Design the pocket in the left wall of an oven's instrument housing, in which two hand valves sit.

- Datum: middle of the wall's opening, on its outside; x inward, y rearward, z up. The opening is 303 along y, 73 high, R4, in 1 mm sheet.
- Each valve hangs on a union with M14 thread through the pocket's back, at y ±40, z -23.5. A plate 120 x 72 x 2 behind the back, centred on the datum, takes the hoses' pull.
- The ball's centre lies 26 in front of the back; the valve body reaches 18 further out and must stay inside the casing.
- Levers reach 65 from the ball and 34.5 above it. When shut they lie along y, away from each other.
- Cooling air for the electronics enters here: at least 14 cm² free, no gap wider than 12 mm.
- Room behind the wall: 60 deep, 350 long, 115 high.
- Indoors, below 60 °C. 2,000 a year.

Valve and union need 26 + 18 = 44 mm in front of the back wall. I make the pocket 47 deep, which keeps the bodies 3 mm inside the casing. Shut levers end at y ±105, well within the length.

It is a five-sided box of 1 mm DC01, laser cut and bent from one blank. Its walls stand 1 mm back from the opening's edge, so the housing's sheet hides them. Lips turn outward by 12 mm all round and lie behind that sheet, where they are spot welded; both are then powder coated together. Small open reliefs at the corners of the back wall let the bends run out.

The union holes are 14.5 mm, for M14. Air comes in through slots of 23 x 4: thirteen in the floor and three in each end. Nineteen slots of 0.89 cm² give 16.8 cm², and a 4 mm gap keeps fingers out.

CAD program (build123d, mm):

```python
"""Valve recess. A slotted pocket behind the head's left wall. Origin: middle of the opening, on the head's outside."""

from build123d import *

DEPTH = 395
MID_Y = DEPTH / 2
FOOT_H = 25
BASE_H, SHELL_H, HEAD_H = 30, 416, 135
SHELL_Z = FOOT_H + BASE_H
HEAD_Z = SHELL_Z + SHELL_H
PANEL_Z = HEAD_Z + HEAD_H / 2  # middle of fascia, gauge, controller and valve recess
SHEET = 1
FOLD = 2 * SHEET  # outside radius of a casing bend
CORNER_GAP = 0.15
RECESS_L = 303
RECESS_H = 73
RECESS_D = 47
RECESS_RELIEF = 2.5
SLOT_L, SLOT_W, SLOT_X = 23, 4, 26  # SLOT_X: from the outside of the head
FLOOR_SLOTS, FLOOR_SLOT_PITCH, END_SLOTS, END_SLOT_PITCH = 13, 22, 3, 21
UNION = 14
VALVE_Z = 515
VALVE_PITCH = 80
VALVE_Y = (MID_Y - VALVE_PITCH / 2, MID_Y + VALVE_PITCH / 2)  # vacuum, vent
BULKHEAD_HOLE = UNION + 0.5
BULKHEADS_AT = [(y - MID_Y, VALVE_Z - PANEL_Z) for y in VALVE_Y]


def level(z):
    """Sketch in x, y; extrudes upward."""
    return Plane.XY.offset(z)


def side(x):
    """Sketch in y, z; extrudes to the right."""
    return Plane.YZ.offset(x)


def outline(points):
    """A face through corners (u, v), or (u, v, radius) where they are rounded."""
    corners = [p[:2] for p in points]
    if sum(a[0] * b[1] - a[1] * b[0] for a, b in zip(corners, corners[1:] + corners[:1])) < 0:
        corners.reverse()
    with BuildSketch() as face:
        Polygon(*corners, align=None)
        for u, v, radius in (p for p in points if len(p) == 3):
            fillet(face.vertices().sort_by_distance((u, v, 0))[0], radius)
    return face.sketch


def bent(points, t, r=None):
    """Section of a folded strip. The points run along one face, and the metal lies to their left; a third number is that bend's own radius."""
    path, insides = [Vector(p[:2]) for p in points], [p[2] if len(p) == 3 else r or t for p in points]
    ways = [(b - a).normalized() for a, b in zip(path, path[1:])]
    near, far = [], []
    for p, r, a, b in zip(path, insides, ways[:1] + ways, ways + ways[-1:]):
        q = p + Vector(-a.Y - b.Y, a.X + b.X) * (t / (1 + a.dot(b)))
        turn = a.cross(b).Z
        radii = ((), ()) if abs(turn) < 1e-9 else ((r + t,), (r,)) if turn > 0 else ((r,), (r + t,))
        near.append((p.X, p.Y, *radii[0]))
        far.append((q.X, q.Y, *radii[1]))
    return outline(near + far[::-1])


def channel(width, height, t, lip=0):
    """A U on v = 0, by its outside sizes. Its lips turn inward, or outward if negative."""
    top = height - t * (lip < 0)
    half = [(width / 2, 0), (width / 2, top)] + [(width / 2 - lip, top)] * bool(lip)
    return bent([(-u, v) for u, v in half[::-1]] + half, t)


def tray(length, width, height, t, end_lip=0, side_lip=0):
    """A pan on z = 0. End walls stand at +-x, side walls at +-y; they butt at the corners. Where these are welded and dressed, the bead is left out"""
    with BuildPart() as pan:
        for plane, span, run, lip in ((Plane.XZ, length, width, end_lip), (Plane.YZ, width, length, side_lip)):
            extrude(plane * channel(span, height, t, lip), run / 2 - 2 * t, both=True)
            with BuildSketch(plane):  # the flat of each wall runs on into the corners
                with Locations(((t - span) / 2, 2 * t), ((span - t) / 2, 2 * t)):
                    Rectangle(t, height - 2 * t * (1 + bool(lip)), align=(Align.CENTER, Align.MIN))
            extrude(amount=run / 2 - t - CORNER_GAP, both=True)
    return pan.part


def drilled(plane, places, d, depth):
    """Round holes at places on a sketch plane, reaching depth to both sides of it."""
    with BuildPart() as holes:
        with BuildSketch(plane):
            with Locations(*places):
                Circle(d / 2)
        extrude(amount=depth, both=True)
    return holes.part


length, height = RECESS_L + 4 * SHEET, RECESS_H + 4 * SHEET
with BuildPart() as recess:
    add(Plane((RECESS_D + SHEET, 0, 0), x_dir=(0, 1, 0), z_dir=(-1, 0, 0)) * tray(length, height, RECESS_D, SHEET, -12, -12))
    with BuildSketch(level(-height / 2)):
        with Locations((SLOT_X, 0)):
            with GridLocations(0, FLOOR_SLOT_PITCH, 1, FLOOR_SLOTS):
                SlotOverall(SLOT_L, SLOT_W)
    extrude(amount=SHEET, mode=Mode.SUBTRACT)
    with BuildSketch(Plane.XZ):
        with Locations((SLOT_X, 0)):
            with GridLocations(0, END_SLOT_PITCH, 1, END_SLOTS):
                SlotOverall(SLOT_L, SLOT_W)
    extrude(amount=length / 2, both=True, mode=Mode.SUBTRACT)
    with Locations((RECESS_D - SHEET - RECESS_RELIEF / 2, 0, 0)):  # an open relief at each corner of the back wall
        with Locations(*[(0, sy * (length - SHEET) / 2, sz * (height - FOLD - RECESS_RELIEF) / 2) for sy in (-1, 1) for sz in (-1, 1)]):
            Box(RECESS_RELIEF, SHEET, RECESS_RELIEF, mode=Mode.SUBTRACT)
    add(drilled(side(RECESS_D), BULKHEADS_AT, BULKHEAD_HOLE, SHEET), mode=Mode.SUBTRACT)

result = recess.part
```
